- Body of a two-finger gripper: it guides two racks that a pinion drives apart and together.
- Datum: centre of the top face, under the gripper's neck; x is the jaws' direction.
- Racks: 54 long, 12 wide, 7 high; centred at y = ±14, undersides 14 mm down; each moves 46 mm: the one at y = -14 from between x = -48 and 6 to between -2 and 52, and the other in mirror image. A 5 mm wide tongue joins each to its jaw below.
- Jaws: begin 21.3 mm down. Each needs a stop at full opening, where its tongue's outer end reaches x = 46 in the slot at y = -14, and x = -46 in the one at y = 14.
- Pinion: 20 mm across, on the centre, level with the racks. The motor has a 20.96 mm pilot and M2.5 threads at x = ±13.
- Neck: its foot is 68 mm round, cut flat at y = ±22.5, with M4 threads at x = ±21.
- Grip 140 N, 50 mm below the racks' middle; chips and coolant.
- 120 a year.

The grip tilts each rack with 140 x 50 = 7 N m. The block is 100 mm long, so at least 52 mm of rack stays inside at full opening, and each end presses on the slot with about 200 N. Bare 6061 bears that, though chips will wear it in time.

The block is 50 mm wide and 21 high, and a 2 mm rib on top at each end, clear of the neck's foot, makes it 23 overall. It is milled from solid. Two T-slots run right through from end to end, so a cutter passes straight along them and chips can leave. They are 0.2 mm wider and 0.1 mm higher than the racks. Lips 7 mm thick carry the racks on each side of a 5.2 mm gap for the tongue.

From above, a 21 mm well centres the motor and opens into both slots, where the pinion meets the racks. The screws for motor and neck go in from below, with sunk heads that clear the jaws. A cross hole of 3 mm near each end, at x = ±47.5, takes a pin that stops the jaw.

The model, in CadQuery:

```python
"""Jaw guide. Its top face, the brief's datum, lies at z = -172."""

import cadquery as cq

CLEAR = {2.5: 2.9, 3: 3.4, 4: 4.5, 5: 5.5, 6: 6.6, 8: 9, 10: 11}
NECK_FOOT = 68
NECK_Z = -172
GUIDE, RACK_Y, RACK, STEM_W, RACK_Z = (100, 50, 21), 14, (54, 12, 7), 5, -186
GUIDE_RIB, GUIDE_END_HOLE = (22, 2), (4, 4)  # the rib on top at each end: width and height; and the blind hole under it in each end face: diameter and depth
JAW_TRAVEL = 46
MOTOR_PCD = 26

NECK_SCREW_X = 21
GUIDE_Z = NECK_Z - GUIDE[2]
PINION_WELL = 21
STOP_X = JAW_TRAVEL + 1.5
STOP_Z = (RACK_Z + GUIDE_Z) / 2
SLOT_PLAY = 0.1


def guide_holes(body):
    motor = [(MOTOR_PCD / 2, 0), (-MOTOR_PCD / 2, 0)]
    neck = [(NECK_SCREW_X, 0), (-NECK_SCREW_X, 0)]
    bottom = cq.Workplane("XY", origin=(0, 0, GUIDE_Z))
    for points, d, depth in (
        (motor, CLEAR[2.5], GUIDE[2]),
        (motor, 5, 5),
        (neck, CLEAR[4], GUIDE[2]),
        (neck, 7.5, 5),
    ):
        body = body.cut(bottom.pushPoints(points).circle(d / 2).extrude(depth))

    for side in (1, -1):
        face = cq.Workplane("XZ", origin=(0, -side * GUIDE[1] / 2, 0))
        row = [(x, NECK_Z - 4) for x in range(-40, 41, 20)]
        body = body.cut(face.pushPoints(row).circle(3 / 2).extrude(-side * 3))
        body = body.cut(face.pushPoints([(side * STOP_X, STOP_Z)]).circle(3 / 2).extrude(-side * 21))

        end = cq.Workplane("YZ", origin=(side * GUIDE[0] / 2, 0, NECK_Z - 2))
        body = body.cut(end.circle(GUIDE_END_HOLE[0] / 2).extrude(-side * GUIDE_END_HOLE[1]))
    return body


top = cq.Workplane("XY", origin=(0, 0, NECK_Z))
rib = (
    top.rect(GUIDE[0], GUIDE_RIB[0])
    .extrude(GUIDE_RIB[1])
    .cut(top.circle(NECK_FOOT / 2 + SLOT_PLAY).extrude(GUIDE_RIB[1]))
)
racks = (
    cq.Workplane("XY", origin=(0, 0, RACK_Z - SLOT_PLAY / 2))
    .pushPoints([(0, RACK_Y), (0, -RACK_Y)])
    .rect(120, RACK[1] + 2 * SLOT_PLAY)
    .extrude(RACK[2] + SLOT_PLAY)
)
stems = (
    cq.Workplane("XY", origin=(0, 0, GUIDE_Z))
    .pushPoints([(0, RACK_Y), (0, -RACK_Y)])
    .rect(120, STEM_W + 2 * SLOT_PLAY)
    .extrude(RACK_Z - GUIDE_Z)
)

guide = (
    cq.Workplane("XY", origin=(0, 0, GUIDE_Z))
    .rect(GUIDE[0], GUIDE[1])
    .extrude(GUIDE[2])
    .edges("|Z")
    .fillet(2)
    .union(rib)
    .cut(racks)
    .cut(stems)
    .cut(top.circle(PINION_WELL / 2).extrude(-(NECK_Z - RACK_Z + 1)))
)

result = guide_holes(guide)
```
